An air cylinder lies almost flat over a 6.35 mm aluminium turret plate and pushes with 880 N. Its foot is pinned in a small fork, 25.4 mm square at the base with a 3.2 mm floor, whose pin sits 22 mm above that base. Two M5 screws, 13 mm apart in the direction of the push, hold the fork. The cylinder's far pin is about 334 mm away and 85 mm above the plate. On the way its 46 mm barrel must pass a fixed bracket, 122 mm from the foot, which is 32 mm high and comes within 13.5 mm of the barrel's axis, seen from above. This piece goes under the fork to give that clearance. It works in sewage. 100 a year.

With the fork straight on the plate, the barrel's underside would be about 26 mm up where the bracket is 32 mm high. A block 15.9 mm thick lifts it to some 36 mm and leaves about 4 mm.

The push now acts 38 mm above the plate and tries to tip the block. I lay the 31.75 mm side along the push, longer than the fork's base, so the farther screw is 22 mm from the tipping edge. It then carries about 1.2 kN, which an M5 takes.

Both section sizes are those of 6061 flat bar, so the piece is sawn off 25.4 mm long, drilled twice at 5.5 mm and anodised. The fork's own two screws pass through and clamp both.

CAD program (FreeCAD, mm):

```python
"""Fork packer. It stands on the turret plate at y = 0, with y up and x along the push."""

import FreeCAD as App
import Part
from FreeCAD import Vector

M5_CLEAR = 5.5
FORK = {"type": "channel", "w": 25.4, "h": 31.75, "wall": 3.2}
FORK_SCREWS = (-6.5, 6.5)
FORK_PACKER = {"type": "rect", "w": 31.75, "h": 15.875}  # lifts the air cylinder over the fixed bracket


def holes(spots, d, depth):
    """Cylinders up along y from the plate, at spots (x, z)."""
    return [Part.makeCylinder(d / 2, depth, Vector(x, 0, z), Vector(0, 1, 0)) for x, z in spots]


def block(section, half, x, y):
    """Bar stock along z, its middle at x, y."""
    w, h = section["w"], section["h"]
    return Part.makeBox(w, h, 2 * half, Vector(x - w / 2, y - h / 2, -half))


part = block(FORK_PACKER, FORK["w"] / 2, 0, FORK_PACKER["h"] / 2)
part = part.cut(holes([(x, 0) for x in FORK_SCREWS], M5_CLEAR, FORK_PACKER["h"]))

result = part
Part.show(result)
```
